A tilting camera looks out through this window at the bow of an underwater vehicle, at up to 3 MPa outside. Measured from its seat plane, the window sits in a recess 142.4 mm across and 6 mm deep, on a metal face that starts at a 117 mm opening with a 0.5 mm chamfer. A 3 mm O-ring lies in that face, in a groove from 130 to 138 mm diameter and 2.3 mm deep. A ring 10 mm thick with a 134.4 mm bore clamps the window from in front. The camera pivots 36 mm behind the seat and 4 mm above the axis; its lens sweeps a 56 mm radius, 45° up and down. Nothing may stand more than 90 mm ahead of the seat. The yearly need is 25.

A spherical cap carries outside pressure in compression and bends the view least. It is turned from 60 mm cast acrylic, which has room for its 54 mm height, then polished inside and out and annealed. That takes more hours a piece than drawing sheet but needs no forming tool, which suits 25 a year.

Drawing would stretch the sheet to about 1.6 times its flat area, so the flange's 6 mm and 3 mm for facing would leave a wall of only about 5.6 mm, at 3 x 66 / 11.2 = 18 MPa. Thicker sheet is no sure cure, because it thins unevenly: 20 mm would average 20 / 1.6 = 12.5 mm, but could fall below 9.5 mm where it stretches most.

The outside radius is 70 mm and the wall 9.5 mm, so membrane stress is 3 x 70 / 19 = 11 MPa. The sphere's centre lies 16 mm behind the seat. That leaves about 11 mm between lens and dome at full tilt, and the sphere still passes the clamp ring.

A plain spherical inside would meet the seat at radius 58.4 mm and lay the acrylic across the edge of the opening's chamfer, at 59 mm, which would press into it. So the heel has a 12 mm radius, and the seat cuts off its last 3 mm. That leaves a flat from radius 60 mm outward, clear of that edge. The land inside the O-ring carries 3 x π x 65² = 40 kN on about 1,900 mm², or 21 MPa. That is the highest stress, and creep there needs a pressure test. The flange is 142 mm across and 6 mm thick, to fill the recess.

Acrylic tends to crack from a sharp inside corner, so a 1 mm radius joins the dome to the flange's front. It runs out at radius 67.17 mm, inside the clamp ring's 67.2 mm, and the chamfer on the ring's edge allows for play.

The model, in build123d, is the dome as turned.

```python
"""Dome. Z runs aft from the clamp ring's front face, so the seat lies at z = 16 and the dome bulges toward -z."""

from build123d import *

RING_T = 10
DOME_R, DOME_WALL, DOME_CENTRE = 70, 9.5, 32
DOME_FLANGE_D, DOME_FLANGE_T = 142, 6
DOME_SEAT = RING_T + DOME_FLANGE_T
DOME_HEEL, DOME_HEEL_CUT = 12, 3  # the radius inside the heel, and how much of it the seat cuts off
DOME_ROOT = 1  # radius between dome and flange, where a sharp corner would crack


def dome_outside():
    """The turned outside with the flange, which runs on behind the seat."""
    with BuildSketch(Plane.XZ) as outside:
        with Locations((0, DOME_CENTRE)):
            Circle(DOME_R)
        with Locations((0, RING_T)):
            Rectangle(DOME_FLANGE_D, 2 * DOME_R, align=(Align.CENTER, Align.MIN))
        split(bisect_by=Plane.YZ)
        fillet(outside.vertices().sort_by_distance((DOME_R - DOME_WALL, RING_T, 0))[0], DOME_ROOT)
    return outside.sketch


def dome_room():
    """The room inside the dome, whose heel would end DOME_HEEL_CUT behind the seat."""
    inside, plate = DOME_R - DOME_WALL, DOME_SEAT + DOME_HEEL_CUT
    with BuildSketch(Plane.XZ) as room:
        with Locations((0, DOME_CENTRE)):
            Circle(inside)
        with Locations((0, plate)):
            Rectangle(4 * DOME_R, 2 * DOME_R, align=(Align.CENTER, Align.MIN))
        split(bisect_by=Plane.YZ)
        fillet(room.vertices().sort_by_distance((inside, plate, 0))[0], DOME_HEEL)
    return room.sketch


with BuildPart() as dome:
    revolve(dome_outside(), Axis.Z)
    split(bisect_by=Plane.XY.offset(DOME_SEAT), keep=Keep.BOTTOM)
    revolve(dome_room(), Axis.Z, mode=Mode.SUBTRACT)

result = dome.part
```
